When a robot finger's middle joint bends, a short rod has to curl the fingertip with it. Please design that rod; four a year.

It works between two parallel pivots 18 mm apart. The lower one is an M3 screw in a sleeve, turning in a bush in the finger's side wall, 3 mm long and reaching to the rod's face; the sleeve is clamped against the rod. The upper one is a 4 mm sleeve clamped on the fingertip, for which the rod carries a plastic bush of 5.5 mm outside diameter.

Across the finger, the rod has 4.3 mm between the fingertip's face and the side wall, and must keep 0.3 mm from each. The lower pivot stands 7.5 mm from the joint's axis, where a 5.48 mm hub turns beside the rod's end. A 5 N key loads the rod with 24 N of pull; a blocked finger at its drive's limit with about 50 N.

The room fixes the thickness: 4.3 mm less two gaps of 0.3 leaves 3.7 mm. The hub fixes the ends. Its surface is 7.5 − 2.74 = 4.76 mm from the lower pivot, so I round the rod at 4.5 mm and keep about 0.25 mm clear.

That gives a plain bar, 9 mm wide and 27 mm long, milled from 6061-T6. The upper end has a reamed 5.5 mm bore for the pressed bush, with 1.75 mm of metal round it. This is the weakest section: about 12 mm² remains, and 50 N gives 4 MPa of plain tension. The pull also bends the rod, because the lower bush takes it up to 1.85 + 1.5 = 3.35 mm beside the rod's middle. That makes at most 168 N·mm on about 6.5 mm³, or 26 MPa. The sum, 30 MPa, is still far below the alloy's yield of about 240 MPa.

The lower end is tapped M3 right through. The screw pulls its sleeve against the rod, so the joint turns in the bush and the screw isn't worked loose by rubbing. The outer rim has a 0.8 mm chamfer.

CAD program (CadQuery, mm):

```python
"""Coupler."""

import cadquery as cq

LEAD_IN = 0.3
LINK_BREAK = 0.8
GAP = 6
PULLEY_W = 3.2
LINK_X1 = -PULLEY_W / 2
COUPLER_L = 18
COUPLER_R = 4.5
TIP_T = 3
BUSH_D = 5.5
LINK_GAP = 0.3
TIP_X = LINK_X1 + LINK_GAP + TIP_T / 2
COUPLER_X0, COUPLER_X1 = TIP_X + TIP_T / 2 + LINK_GAP, GAP - LINK_GAP

link = (
    cq.Workplane("YZ", origin=(COUPLER_X0, 0, 0))
    .center(0, COUPLER_L / 2)
    .slot2D(COUPLER_L + 2 * COUPLER_R, 2 * COUPLER_R, 90)
    .extrude(COUPLER_X1 - COUPLER_X0)
    .faces(">X")
    .edges()
    .chamfer(LINK_BREAK)
    .faces(">X")
    .workplane(origin=(0, 0, 0))
    .pushPoints([(0, 0)])
    .hole(3)
    .pushPoints([(0, COUPLER_L)])
    .cskHole(BUSH_D, BUSH_D + 2 * LEAD_IN, 90)
)

result = link
```
